A 3 mm steel axle shaft turns at up to 214 rpm in the walls of a plastic gearbox, and this part is its bearing. The gearbox is split level with the shaft; each wall is 3 mm thick and has a round seat of 6.04 mm, half in each part. Inside the wall there is a recess 8.8 mm across and 2.4 mm deep, and outside the outermost walls a rotating acetal hub stands 1.8 mm away and can press inward with 40 N. When the wheel beyond it is struck, the worst-placed bearing takes 66 N across the shaft. There is grease, but fine grit and water may creep in. A car has six, which makes thirty a year.

Because the gearbox opens level with the shaft, the bearing can be laid in from above and may have a collar on both sides of the wall. The collars are 8 mm across and 1.5 mm thick, and the 6 mm neck between them is 3.4 mm long, so it drops over the 3 mm wall without force. Nothing else has to hold it.

I turn it from acetal, which runs on steel with little grease and doesn't rust. The bore is 3.05 mm and the whole bush 6.4 mm long. A 66 N blow presses on 3 x 5.8 mm of bore between the lead-ins, or 3.8 MPa.

The outer collar also takes the hub's thrust: 40 N on the 22 mm² that bears on the wall is 1.8 MPa. Pressed against the wall, it stands 1.5 mm out and leaves the hub 0.3 mm of float. The hub is acetal too, and that pair wears faster than acetal on steel, so the collar's outer face must be greased when the shaft is laid in. Bore, neck and collars are cut in one chucking, so they run true.

The part in build123d (millimetres):

```python
"""Bush."""

from build123d import *

LEAD_IN = 0.3
RUN_BORE = 3.05
BUSH_D, BUSH_COLLAR_D, BUSH_COLLAR, BUSH_NECK = 6, 8, 1.5, 3.4
BUSH_L = BUSH_NECK + 2 * BUSH_COLLAR
CUT = Mode.SUBTRACT


def turned(profile, plane=Plane.XY, mode=Mode.ADD):
    """A profile of (radius, height), revolved about the plane's normal."""
    with BuildSketch(Plane(plane.origin, plane.x_dir, -plane.y_dir)) as outline:
        with BuildLine():
            Polyline(*profile, close=True)
        make_face()
    return revolve(outline.sketch, Axis(plane.origin, plane.z_dir), mode=mode)


def bored(d, z0, z1):
    """A through hole along z with a lead-in at both ends."""
    r = d / 2
    turned([(0, z0), (r + LEAD_IN, z0), (r, z0 + LEAD_IN), (r, z1 - LEAD_IN), (r + LEAD_IN, z1), (0, z1)], mode=CUT)


neck, collar = BUSH_D / 2, BUSH_COLLAR_D / 2
with BuildPart() as bush:
    turned([(0, 0), (collar, 0), (collar, BUSH_COLLAR), (neck, BUSH_COLLAR), (neck, BUSH_L - BUSH_COLLAR), (collar, BUSH_L - BUSH_COLLAR),
            (collar, BUSH_L), (0, BUSH_L)])
    bored(RUN_BORE, 0, BUSH_L)

result = bush.part
```
